The controls of a driverless truck should be built and tested on the bench, then fitted as one. Design what carries them on the truck's steel rear wall. Coordinates are (across from the centre, up from the floor), in mm.

Units, with centre and screw pitch:

- inverter (5, 700), 140 x 100; steering drive (142, 690), 96 x 56; computer (-5, 822), 158 x 80
- contactor (255, 925), 64 across; fuse (328, 925), 76 upright; rail (70, 930), 270 across
- circuit board (145, 792), 102 x 82, on M3 pillars with 4.5 mm studs

The others take M4 x 10 screws through 4 mm feet; the rail takes M4 x 6 through 1 mm.

The wall has M6 threads at (-84, 642), (194, 642), (194, 862), (364, 884), (364, 970) and (-84, 970).

Keep clear of the battery left of -106, brackets above 988, and the pump right of 208 up to 840. There is no fan, so heat must leave through the wall. 300 a year.

Without a fan, the heat has to spread and pass into the steel wall. A flat aluminium plate lying against the wall does this; 5052 conducts heat roughly three times as well as mild steel.

The M4 screws reach 6 mm beyond the units' feet. At 6.35 mm thick, the plate gives them full thread and they still don't touch the wall. So every unit screws into the plate from the front, and nothing is needed behind it.

The outline is an L. The main field runs from -96 to 206 across and from 632 to 982 up. An arm over the pump reaches out to 376 for contactor and fuse, with its lower edge at 872. Corners have a 6 mm radius.

Six 6.6 mm holes match the wall's threads. The outline and the holes are laser-cut and the small ones tapped, so a change of unit costs only a new cutting file. The board's four M3 holes are the exception: their 2.5 mm core is less than half the plate's thickness, too narrow to laser-cut cleanly, so the laser only marks their centres and they are drilled before tapping.

CAD program (FreeCAD, mm):

```python
"""Electrical plate."""

import FreeCAD as App
import Part
from FreeCAD import Vector

PL4 = 6.35
CLEAR = {3: 3.4, 4: 4.5, 5: 5.5, 6: 6.6, 8: 9, 10: 11, 12: 13.5}  # clearance holes, ISO 273
PANEL_HOLES = [(-84, 642), (194, 642), (194, 862), (364, 884), (364, 970), (-84, 970)]
UNITS = {  # middle and hole pitch on the electrical plate
    "inverter": ((5, 700), (140, 100)), "steering": ((142, 690), (96, 56)), "computer": ((-5, 822), (158, 80)),
    "board": ((145, 792), (102, 82)), "contactor": ((255, 925), (64, 0)), "fuse": ((328, 925), (0, 76)),
    "rail": ((70, 930), (270, 0))}
UP = Vector(0, 0, 1)
SIDES = (-1, 1)


def drill(part, d, points, along, depth):
    return part.cut([Part.makeCylinder(d / 2, depth, p, along) for p in points])


def grid(pitch, middle=(0, 0)):
    return sorted({(middle[0] + a * pitch[0] / 2, middle[1] + b * pitch[1] / 2) for a in SIDES for b in SIDES})


def level(points, z=0):
    return [Vector(x, y, z) for x, y in points]


def unit_holes(*names):
    return [hole for name in names for hole in grid(UNITS[name][1], UNITS[name][0])]


def make_electrical_plate():
    """Carries the controls and spreads their heat into the bulkhead"""
    corners = level([(-96, 632), (206, 632), (206, 872), (376, 872), (376, 982), (-96, 982)])
    part = Part.Face(Part.makePolygon(corners + corners[:1])).extrude(UP * PL4)
    part = part.makeFillet(6, [e for e in part.Edges if e.BoundBox.ZLength > PL4 / 2])
    part = drill(part, CLEAR[6], level(PANEL_HOLES), UP, PL4)
    part = drill(part, 4, level(unit_holes("inverter", "steering", "computer", "contactor", "fuse", "rail")), UP, PL4)
    part = drill(part, 3, level(unit_holes("board")), UP, PL4)
    return part


result = make_electrical_plate()
Part.show(result)
```
